We need the lid over a steering servo's gears; it also mounts the servo in the car. Heights are in mm from the servo's underside, x from its middle, axes on the centre line.
- Car: posts at height 41, 67 apart, M4 screws on 75.5x19.
- Case below: 66x30 at 35.8, lip 63.5x27.5 up to 37.6, 0.65 foam seam. Four Ø2.5 screws rise at (±29.1, ±11.1) to 46.1 and must hold here.
- x −18.3: gear Ø25.3 up to 46.2. Its Ø3.2 peg, at radius 8.5 towards −x, reaches 49.2 and must stop at ±70° against 2.94 N·m. Bearing 8x14x4 from 52 carries 256 N; then a shim Ø11x0.3 and a 1 mm O-ring on the Ø8 shaft. The horn starts at 59.
- x −2.1 and 11.9: bushes Ø4.5 and Ø3.5, bodies from 50.9 to 52.8; the pin at −2.1 is pressed to end at 52.8, the one at 11.9 may reach 53.3. Gears end at 50.4.

Mud and crashes, 10,000 a year.

One moulding in PA6-GF30 can hold the bearing, both bushes, the stops and the mounting tabs in line with each other. It parts at the underside of the tabs, so the tabs and the housing draft upwards and the skirt downwards.

The tabs are 4 mm thick, each with a rib and a blend at its root. Their 5.3 mm holes leave room to line up M4 screws.

The bearing is pressed into a 13.96 mm seat that runs from the ceiling up into an 18.2 mm boss. Above it, a recess takes the shim, which forms the floor of the O-ring's gland, so the gland needs no undercut. A 20° lead-in guides the ring.

At the stop the peg pushes with 2.94 N·m / 8.5 mm = 346 N. Each lug is 2.4 mm thick, overlaps the peg by 2.4 mm in height, and has a brace that runs 7.5 mm back from the place that is hit. The lugs end 0.6 mm above the gear.

The case screws form their own thread over about 8 mm of 2.2 mm pilot hole.

CAD program (FreeCAD, mm):

```python
"""Top cover."""

import math

import FreeCAD as App
import Part
from FreeCAD import Vector

CASE_L, CASE_W, CASE_R = 66, 30, 2
DRAFT = 1  # degrees, on covers and short features
DEEP_DRAFT = 0.5  # degrees, on deep walls, ribs and cores
EDGE_R, BLEND_R = 0.4, 0.6
SEAM_GAP = 0.65  # a foam ring fills each seam
Z_HIGH_SEAM = 35.8
Z_COVER_RIM = Z_HIGH_SEAM + SEAM_GAP
LIP_L = 63.5
LIP_W = 27.5
LIP_R = 1
LIP_H = 1.8
LIP_PLAY = 0.1
LEAD_IN = 0.3
SCREW_X, SCREW_Y, SCREW_BOSS_R = 29.1, 11.1, 2.5  # case screws
SCREW_CLEAR = 2.8
SCREW_PILOT = 2.2
CORNERS = [(sx * SCREW_X, sy * SCREW_Y) for sx in (-1, 1) for sy in (-1, 1)]
Z_TAB, TAB_T, TAB_SPAN, TAB_R = 41, 4, 83.5, 1.5
MOUNT_X, MOUNT_Y, MOUNT_D, MOUNT_SLOT = 75.5, 19, 5.3, 2.8  # for M4 or M5 screws
TAB_RIB_W, TAB_RIB_H, TAB_RIB_RAMP = 2, 1.6, 2
Z_STEP, STEP_L, Z_TOP = 48.4, 6, 54
PANEL_H, PANEL_INSET, PANEL_R = 0.6, 1.1, 1
PAD_X0, PAD_X1, PAD_Y1, PAD_H, PAD_RAMP, PAD_GROOVE = -3.7, 26, 7.2, 1.6, 4.7, 1.1
BOSS_D, Z_BOSS, CROWN_D, Z_CROWN, SHAFT_HOLE = 18.2, 58.2, 14.5, 58.8, 8.3
COVER_WALL = 1.5
Z_CEILING = 52.3
BUSH_BOSS_D, PIN_BUSH_BOSS_D, BEARING_BOSS_D = 7.6, 6.6, 17.6
LUG_T, LUG_R0, LUG_R1, LUG_BRACE, Z_LUG = 2.4, 7.4, 14.2, 7.5, 46.8  # stop lugs
Z_DECK = 34.4


def centres(module, pinion, wheel):
    return module * (pinion + wheel) / 2


X_OUTPUT = -18.3
X_CENTRE = X_OUTPUT + centres(0.6, 13, 41)
X_MOTOR = X_CENTRE + centres(0.4, 12, 58)
TRAVEL = 70
END_PLAY = 0.1
BUSH_D = 4.5
BUSH_L = 1.9
FLANGE_T = 0.4
PIN_BUSH_D = 3.5
STUB_L = 1.7
PINION_1_FACE = 3.2
PINION_3_FACE, WHEEL_3_FACE = 7, 3.5
Z_PINION_1 = Z_DECK + FLANGE_T + END_PLAY
Z_GEAR_3 = Z_PINION_1 + STUB_L + PINION_1_FACE + END_PLAY
Z_GEAR_TOP = Z_GEAR_3 + PINION_3_FACE + WHEEL_3_FACE
Z_BUSH_BOSS = Z_GEAR_TOP + END_PLAY + FLANGE_T
PIN_ROOM = 0.2
PIN_L_TOLERANCE = 0.5  # each way, by ISO 8734; the gear pin has room for it above, and the centre pin, which is pressed to height, below
STOP_D = 3.2
HIGH_BEARING_D, HIGH_BEARING_WIDTH, Z_HIGH_BEARING = 14, 4, 52  # MR148ZZ
COVER_SEAT_D = HIGH_BEARING_D - 0.04
Z_SHIM = Z_HIGH_BEARING + HIGH_BEARING_WIDTH
GLAND_D = 9.6
GLAND_H = 1.4
GLAND_LEAD_IN = 20
SHIM_D, SHIM_T, SHIM_PLAY = 11, 0.3, 0.1  # the shim lies on the upper bearing, and is the floor of the shaft ring's gland
UP = Vector(0, 0, 1)


def lean(height, angle=DEEP_DRAFT):
    return height * math.tan(math.radians(angle))


def corner_arcs(corners, z, inset=0):
    """Start, middle, end, centre and turn of the arc at each corner of an outline whose sides move in by the inset.

    An outline is a list of (x, y, radius), counterclockwise, with right angles only.
    """
    points = [Vector(x, y, z) for x, y, _ in corners]
    arcs = []
    for i, corner in enumerate(points):
        way_in = (corner - points[i - 1]).normalize()
        way_out = (points[(i + 1) % len(points)] - corner).normalize()
        turn = 1 if way_in.cross(way_out).z > 0 else -1
        side_in, side_out = UP.cross(way_in), UP.cross(way_out)
        centre = corner + (side_in + side_out) * (turn * corners[i][2])
        reach = turn * (corners[i][2] - turn * inset)
        middle = centre - (side_in + side_out) * (reach / math.sqrt(2))
        arcs.append((centre - side_in * reach, middle, centre - side_out * reach, centre, turn))
    return arcs


def outline_face(arcs):
    edges = []
    for i, (start, middle, end, _, _) in enumerate(arcs):
        edges.append(Part.LineSegment(arcs[i - 1][2], start).toShape())
        edges.append(Part.Arc(start, middle, end).toShape())
    return Part.Face(Part.Wire(edges))


def prism(corners, z, height):
    return outline_face(corner_arcs(corners, z)).extrude(Vector(0, 0, height))


def bay(length, width, end_x, way=1):
    """Outline of a room round the two screw bosses at one end of the case, cut short at end_x; way -1 turns it to the other end."""
    wall_x, wall_y = length / 2, width / 2
    boss_x, boss_y = SCREW_X - SCREW_BOSS_R, SCREW_Y - SCREW_BOSS_R
    corners = [
        (-wall_x, boss_y, 0.8),
        (-wall_x, -boss_y, 0.8),
        (-boss_x, -boss_y, SCREW_BOSS_R),
        (-boss_x, -wall_y, 0.8),
        (end_x, -wall_y, 0.8),
        (end_x, wall_y, 0.8),
        (-boss_x, wall_y, 0.8),
        (-boss_x, boss_y, SCREW_BOSS_R),
    ]
    return [(way * x, way * y, r) for x, y, r in corners]


def drafted(corners, z0, z1, angle=DEEP_DRAFT, edge_r=0):
    """An outline extruded from z0 up or down to z1, narrowing by the draft angle, with its far edges rounded."""
    near = corner_arcs(corners, z0)
    far = corner_arcs(corners, z1, lean(abs(z1 - z0), angle))
    faces = [outline_face(near), outline_face(far)]
    for i in range(len(corners)):
        start, _, _, centre, turn = near[i]
        faces.append(Part.makeLine(start, far[i][0]).revolve(centre, Vector(0, 0, turn), 90))
        faces.append(Part.Face(Part.makePolygon([near[i - 1][2], start, far[i][0], far[i - 1][2], near[i - 1][2]])))
    shell = Part.Shell(faces)
    if shell.Volume < 0:  # its faces look inward
        shell.reverse()
    body = Part.Solid(shell)
    if edge_r:
        body = body.makeFillet(edge_r, [e for e in body.Edges if abs(e.CenterOfMass.z - z1) < 0.001])
    return body


def rounded(length, width, radius, x=0, y=0):
    return [(x + sx * length / 2, y + sy * width / 2, radius) for sx, sy in ((-1, -1), (1, -1), (1, 1), (-1, 1))]


def upright_prism(points, y0, y1):
    """A polygon of (x, z) points, extruded from y0 to y1."""
    wire = Part.makePolygon([Vector(x, y0, z) for x, z in points + points[:1]])
    return Part.Face(wire).extrude(Vector(0, y1 - y0, 0))


def cove(x, z, side):
    """Blend between a level face at z and the end wall that rises from it at x, which faces that side."""
    y = CASE_W / 2 - CASE_R
    r = BLEND_R
    back, front = x - side * r, x + side * r
    low, level, high = z - r, z, z + r
    middle = Vector(front - side * r / math.sqrt(2), -y, high - r / math.sqrt(2))
    start, end = Vector(front, -y, level), Vector(x, -y, high)
    sides = Part.makePolygon([end, Vector(back, -y, high), Vector(back, -y, low), Vector(front, -y, low), start])
    wire = Part.Wire([Part.Arc(start, middle, end).toShape()] + sides.Edges)
    return Part.Face(wire).extrude(Vector(0, 2 * y, 0))


step_x = CASE_L / 2 - STEP_L
edge_x, edge_y = CASE_L / 2 - PANEL_INSET, CASE_W / 2 - PANEL_INSET
room_l, room_w = CASE_L - 2 * COVER_WALL, CASE_W - 2 * COVER_WALL
z_seat, z_tab_top = Z_HIGH_SEAM + LIP_H, Z_TAB + TAB_T
step_half = Part.makeBox(CASE_L, 2 * CASE_W, Z_TOP, Vector(0, -CASE_W, 0))  # the half of the case that has the low step

# Tabs, low step and gear housing rise from the parting line, and the skirt hangs below it
tabs = drafted(rounded(TAB_SPAN, CASE_W, TAB_R), Z_TAB, z_tab_top, DRAFT, EDGE_R)
step = drafted(rounded(CASE_L, CASE_W, CASE_R), Z_TAB, Z_STEP, DRAFT, EDGE_R).common(step_half)
housing = drafted(rounded(CASE_L - STEP_L, CASE_W, CASE_R, -STEP_L / 2), Z_TAB, Z_TOP, DRAFT, EDGE_R)
skirt = drafted(rounded(CASE_L, CASE_W, CASE_R), Z_TAB, Z_COVER_RIM)
cover = housing
for body in (step, tabs, skirt):
    cover = cover.fuse(body).removeSplitter()

# A blend at the root of each tab, and a rib along it
for side in (-1, 1):
    cover = cover.fuse(cove(side * (CASE_L / 2 - lean(TAB_T + 2 * BLEND_R, DRAFT)), z_tab_top, side)).removeSplitter()
    tip = TAB_SPAN / 2 - 2 * EDGE_R
    root = CASE_L / 2 - 1
    outline = [(root, z_tab_top), (tip + EDGE_R / 2, z_tab_top), (tip - TAB_RIB_RAMP + EDGE_R, z_tab_top + TAB_RIB_H), (root, z_tab_top + TAB_RIB_H)]
    rib = upright_prism([(side * x, z) for x, z in outline], -TAB_RIB_W / 2, TAB_RIB_W / 2)
    cover = cover.fuse(rib).removeSplitter()

# Mounting holes, each open to the tab's end
for turn in (0, 180):
    for y in (-MOUNT_Y / 2, MOUNT_Y / 2):
        x = MOUNT_X / 2
        top, bottom = MOUNT_SLOT / 2, MOUNT_SLOT / 2 - lean(TAB_T, DRAFT)
        hole = Part.makeCone(MOUNT_D / 2 - lean(TAB_T, DRAFT), MOUNT_D / 2, TAB_T, Vector(x, y, Z_TAB))
        slot = Part.Face(Part.makePolygon([
            Vector(x, y - bottom, Z_TAB),
            Vector(x, y + bottom, Z_TAB),
            Vector(x, y + top, z_tab_top),
            Vector(x, y - top, z_tab_top),
            Vector(x, y - bottom, Z_TAB),
        ])).extrude(Vector(TAB_SPAN - MOUNT_X, 0, 0))
        lead_in = Part.makeCone(MOUNT_D / 2 - LEAD_IN, MOUNT_D / 2 + LEAD_IN, 2 * LEAD_IN, Vector(x, y, z_tab_top - 2 * LEAD_IN))
        for tool in (hole, slot, lead_in):
            cover = cover.cut(tool.rotated(Vector(0, 0, 0), UP, turn))

# Raised panels on the top and on the step
groove_x = PAD_X0 - PAD_GROOVE
panel = [(-edge_x, -edge_y), (groove_x, -edge_y), (groove_x, PAD_Y1), (PAD_X1, PAD_Y1), (PAD_X1, edge_y), (-edge_x, edge_y)]
cover = cover.fuse(prism([(x, y, PANEL_R) for x, y in panel], Z_TOP, PANEL_H)).removeSplitter()
step_panel = rounded(edge_x - step_x + 2 * PANEL_R, 2 * edge_y, PANEL_R, (step_x - 2 * PANEL_R + edge_x) / 2)
cover = cover.fuse(prism(step_panel, Z_STEP, PANEL_H)).removeSplitter()
cover = cover.fuse(cove(step_x - lean(Z_STEP + PANEL_H + 2 * BLEND_R - Z_TAB, DRAFT), Z_STEP + PANEL_H, 1)).removeSplitter()

# Label pad, which runs out in a ramp
pad = [(PAD_X0, Z_TOP), (PAD_X1, Z_TOP), (PAD_X1 - PAD_RAMP, Z_TOP + PAD_H), (PAD_X0 + EDGE_R, Z_TOP + PAD_H)]
cover = cover.fuse(upright_prism(pad, -edge_y, PAD_Y1)).removeSplitter()

# Stepped boss round the output
z_panel = Z_TOP + PANEL_H
boss = Part.makeCone(BOSS_D / 2 + lean(Z_BOSS - z_panel, 2), BOSS_D / 2, Z_BOSS - z_panel, Vector(X_OUTPUT, 0, z_panel))
cover = cover.fuse(boss).removeSplitter()
boss_root = [
    e for e in cover.Edges
    if isinstance(e.Curve, Part.Circle) and e.Curve.Radius > BOSS_D / 2 and abs(e.CenterOfMass.z - z_panel) < 0.001
]
cover = cover.makeFillet(BLEND_R, boss_root)
cover = cover.makeFillet(EDGE_R, [e for e in cover.Edges if e.CenterOfMass.z > Z_BOSS - 0.001])
crown = Part.makeCone(CROWN_D / 2, CROWN_D / 2 - EDGE_R / 2, Z_CROWN - Z_BOSS, Vector(X_OUTPUT, 0, Z_BOSS))
cover = cover.fuse(crown).removeSplitter()

# Rebate for the lip, gear room and a pocket under the pad
cover = cover.cut(prism(rounded(LIP_L + 2 * LIP_PLAY, LIP_W + 2 * LIP_PLAY, LIP_R), Z_COVER_RIM, z_seat - Z_COVER_RIM))
low_room = drafted(bay(room_l, room_w, STEP_L, -1), z_seat, Z_STEP - COVER_WALL).common(step_half)
high_room = drafted(bay(room_l, room_w, step_x - COVER_WALL - 0.1), z_seat, Z_CEILING)
cover = cover.cut(high_room.fuse(low_room).removeSplitter())
pocket_l, pocket_w = PAD_X1 - PAD_RAMP - X_CENTRE, PAD_Y1 + edge_y - 2 * COVER_WALL
pocket = rounded(pocket_l, pocket_w, PANEL_R, X_CENTRE + pocket_l / 2, PAD_Y1 - COVER_WALL - pocket_w / 2)
cover = cover.cut(drafted(pocket, Z_CEILING, Z_CEILING + PAD_H, 10))

# Bosses for the two bushes
for x, boss_d, seat_d, room in ((X_CENTRE, BUSH_BOSS_D, BUSH_D, PIN_ROOM), (X_MOTOR, PIN_BUSH_BOSS_D, PIN_BUSH_D, PIN_ROOM + PIN_L_TOLERANCE)):
    base = Vector(x, 0, Z_BUSH_BOSS)
    cover = cover.fuse(Part.makeCone(boss_d / 2, boss_d / 2 + 0.1, Z_CEILING + PAD_H - Z_BUSH_BOSS, base)).removeSplitter()
    cover = cover.cut(Part.makeCylinder(seat_d / 2, BUSH_L + room, base))
    cover = cover.cut(Part.makeCone(seat_d / 2 + LEAD_IN, seat_d / 2, LEAD_IN, base))

# Seat of the upper bearing, recess of the shim and gland of the shaft ring
z_mouth, z_recess, z_gland = Z_HIGH_BEARING - LEAD_IN, Z_SHIM + SHIM_T + SHIM_PLAY, Z_SHIM + SHIM_T + GLAND_H
bearing_boss = Part.makeCone(BEARING_BOSS_D / 2 - LEAD_IN, BEARING_BOSS_D / 2, Z_CEILING - z_mouth, Vector(X_OUTPUT, 0, z_mouth))
bearing_boss = bearing_boss.rotated(Vector(X_OUTPUT, 0, 0), UP, 90)  # its seam lies within a stop lug
cover = cover.fuse(bearing_boss).removeSplitter()
bore = [(0, z_mouth), (COVER_SEAT_D + 2 * LEAD_IN, z_mouth), (COVER_SEAT_D, Z_HIGH_BEARING), (COVER_SEAT_D, Z_SHIM)]
bore += [(SHIM_D + 3 * SHIM_PLAY, Z_SHIM), (SHIM_D + 2 * SHIM_PLAY, z_recess)]
bore += [(GLAND_D + 2 * lean(LEAD_IN, GLAND_LEAD_IN), z_recess), (GLAND_D, z_recess + LEAD_IN), (GLAND_D, z_gland)]
bore += [(SHAFT_HOLE + 0.1, z_gland), (SHAFT_HOLE, Z_CROWN), (0, Z_CROWN)]
half = Part.Face(Part.makePolygon([Vector(X_OUTPUT + d / 2, 0, z) for d, z in bore + bore[:1]]))
cover = cover.cut(half.revolve(Vector(X_OUTPUT, 0, 0), UP, 360))

# Lugs that stop the output's peg, each with a brace behind the place that the peg meets
lug_y = -STOP_D / 2
lug_outline = [
    (LUG_R0, lug_y),
    (LUG_R0, lug_y - LUG_BRACE),
    (LUG_R0 + LUG_T, lug_y - LUG_BRACE),
    (LUG_R0 + LUG_T, lug_y - LUG_T),
    (LUG_R1, lug_y - LUG_T),
    (LUG_R1, lug_y),
]
for side in (-1, 1):
    lug = drafted([(x, side * y, EDGE_R) for x, y in lug_outline[::side]], Z_CEILING, Z_LUG)
    lug = lug.rotated(Vector(0, 0, 0), UP, side * (180 - TRAVEL)).translated(Vector(X_OUTPUT, 0, 0))
    cover = cover.fuse(lug).removeSplitter()

# Pilot holes of the case screws
for x, y in CORNERS:
    depth = (Z_STEP + PANEL_H - COVER_WALL - LEAD_IN if x > 0 else Z_CEILING) - z_seat
    base = Vector(x, y, z_seat)
    cover = cover.cut(Part.makeCone(SCREW_PILOT / 2, SCREW_PILOT / 2 - lean(depth), depth, base))
    cover = cover.cut(Part.makeCone(SCREW_CLEAR / 2, SCREW_PILOT / 2 - lean(1), 2 * LEAD_IN, base))

result = cover.removeSplitter()
Part.show(result)
```
